Children will force the head of this toy robot by hand. The last gear wheel must then let go of the output shaft at about 0.06 N m, and take hold again by itself. In use it passes 0.04 N m.

z = 0 is the wheel's underside, which lies on a fixed bearing 7.3 mm across.
- Driving pinion: 10 teeth, module 0.4, 20°, shifted out by 0.4 module, 9.15 mm from the axis, up to z = 2.8. The ratio is 3.6:1.
- Output shaft, acetal: a 5 mm spigot through the wheel, with a shoulder at z = 3.0. Eight even fingers, 6.15 mm long, hang round it from a collar at z = 7.35 down to z = 1.2. Each is 2.4 mm wide and 1 mm thick, with a nose 1.6 mm wide at 5.5 mm radius and 50° flanks.
- Another gear turns 0.4 mm below.

All of it is greased with silicone. Quantity: 20,000 a year.

The shaft's fingers are the springs, so the wheel only has to give them a track. It is moulded in acetal, for low friction at the teeth, the bore and the clutch.

The wheel has 36 teeth and is 2.8 mm high. Above a 1 mm web it is a cup of 5.25 mm radius with eight notches. The notches' flanks press the fingers inward by 0.04 mm, so they sit without play. To slip, each nose must bend in to 5.25 mm; edges rounded 0.4 mm let it ride over without shaving. Slip is estimated at 0.05 to 0.085 N m when greased. Dry it could pass 0.1 N m, so the grease matters.

A cone 0.7 mm high at the cup's mouth, opening to 5.7 mm radius, leads the fingers in at assembly. The hub is 6.8 mm across, clear of the bending fingers, and full height, so the 5.14 mm bore keeps the wheel upright.

The part in FreeCAD (millimetres):

```python
"""Clutch wheel. The last wheel runs on the output shaft. Its cup has a notch for each finger, and a cone that leads them in; greased, they climb out at about 0.06 N m."""

import math
import FreeCAD as App
import Part
from FreeCAD import Vector

Z = Vector(0, 0, 1)
GAP = 0.05  # each notch ends this far beyond a free finger's nose; also a small margin for picking corners and placing the cone
LAST_M = 0.4
GEAR_SHIFT = 0.4
PRESSURE_ANGLE = 20
PINION_Z = 10
LAST_Z = 36
BACKLASH = 0.2  # in modules, off the wheels' teeth
SHAFT_PLAY = 0.14
CLUTCH_H = 2.8
CLUTCH_WEB, CLUTCH_R, DETENT_H, DETENT_EDGE, HUB_R = 1, 5.25, 1.1, 0.4, 3.4
FINGERS, FINGER_W, FINGER_T, NOSE_R, NOSE_W, FLANK, FINGER_PRESS = 8, 2.4, 1, 5.5, 1.6, 50, 0.04
SPIGOT = 5
ROOM = 0.2


def teeth(count, module):
    """Involute spur teeth, the first on +x. Pinions are shifted out and wheels in by as much."""
    shift, thin = (GEAR_SHIFT, 0) if count == PINION_Z else (-GEAR_SHIFT, BACKLASH)
    angle, pitch_r = math.radians(PRESSURE_ANGLE), module * count / 2
    base_r, tip_r, root_r = pitch_r * math.cos(angle), pitch_r + module * (1 + shift), pitch_r - module * (1.25 - shift)
    involute = lambda a: math.tan(a) - a
    thickness = module * (math.pi / 2 + 2 * shift * math.tan(angle) - thin)
    spread = lambda r: thickness / (2 * pitch_r) + involute(angle) - involute(math.acos(min(1, base_r / r)))

    def at(r, side, tooth):
        a = 2 * math.pi * tooth / count + side * spread(r)
        return Vector(r * math.cos(a), r * math.sin(a), 0)

    flank, edges = [base_r, (base_r + tip_r) / 2, tip_r], []
    for k in range(count):
        edges += [
            Part.makeLine(at(root_r, -1, k), at(base_r, -1, k)),
            Part.Arc(*[at(r, -1, k) for r in flank]).toShape(),
            Part.makeLine(at(tip_r, -1, k), at(tip_r, 1, k)),
            Part.Arc(*[at(r, 1, k) for r in reversed(flank)]).toShape(),
            Part.makeLine(at(base_r, 1, k), at(root_r, 1, k)),
            Part.makeLine(at(root_r, 1, k), at(root_r, -1, k + 1)),
        ]
    return Part.Face(Part.Wire(edges))


def finger_section(sunk=0.0, beyond=0.0):
    """A clutch finger on +x, with a flank on each side of its nose; a notch is the same, sunk toward the axis and carried on beyond the nose."""
    slope = math.tan(math.radians(FLANK))
    side = [(NOSE_R - FINGER_T, FINGER_W / 2), (NOSE_R - slope * (FINGER_W - NOSE_W) / 2, FINGER_W / 2), (NOSE_R + beyond, NOSE_W / 2 - beyond / slope)]
    points = [Vector(x - sunk, -y, 0) for x, y in side] + [Vector(x - sunk, y, 0) for x, y in reversed(side)]
    return Part.Face(Part.makePolygon(points + points[:1]))


outline, notch, cone = teeth(LAST_Z, LAST_M), finger_section(FINGER_PRESS, FINGER_PRESS + GAP), CLUTCH_H - CLUTCH_WEB - DETENT_H
wheel = outline.extrude(Z * CLUTCH_H)

cup = Part.makeCylinder(CLUTCH_R, CLUTCH_H, Z * CLUTCH_WEB)
notch = notch.extrude(Z * CLUTCH_H).translated(Z * CLUTCH_WEB)
cup = cup.multiFuse([notch.rotated(Vector(), Z, 360 * k / FINGERS) for k in range(FINGERS)]).removeSplitter()
corners = [
    e for e in cup.Edges
    if e.BoundBox.ZLength > CLUTCH_H / 2 and math.hypot(e.CenterOfMass.x, e.CenterOfMass.y) < CLUTCH_R + GAP
]
cup = cup.makeFillet(DETENT_EDGE, corners)

wheel = wheel.cut(cup)
wheel = wheel.cut(Part.makeCone(CLUTCH_R - GAP, NOSE_R + ROOM, cone, Z * (CLUTCH_H - cone)))
wheel = wheel.fuse(Part.makeCylinder(HUB_R, CLUTCH_H)).removeSplitter()
wheel = wheel.cut(Part.makeCylinder((SPIGOT + SHAFT_PLAY) / 2, CLUTCH_H + 2, Vector(0, 0, -1)))

result = wheel
Part.show(result)
```
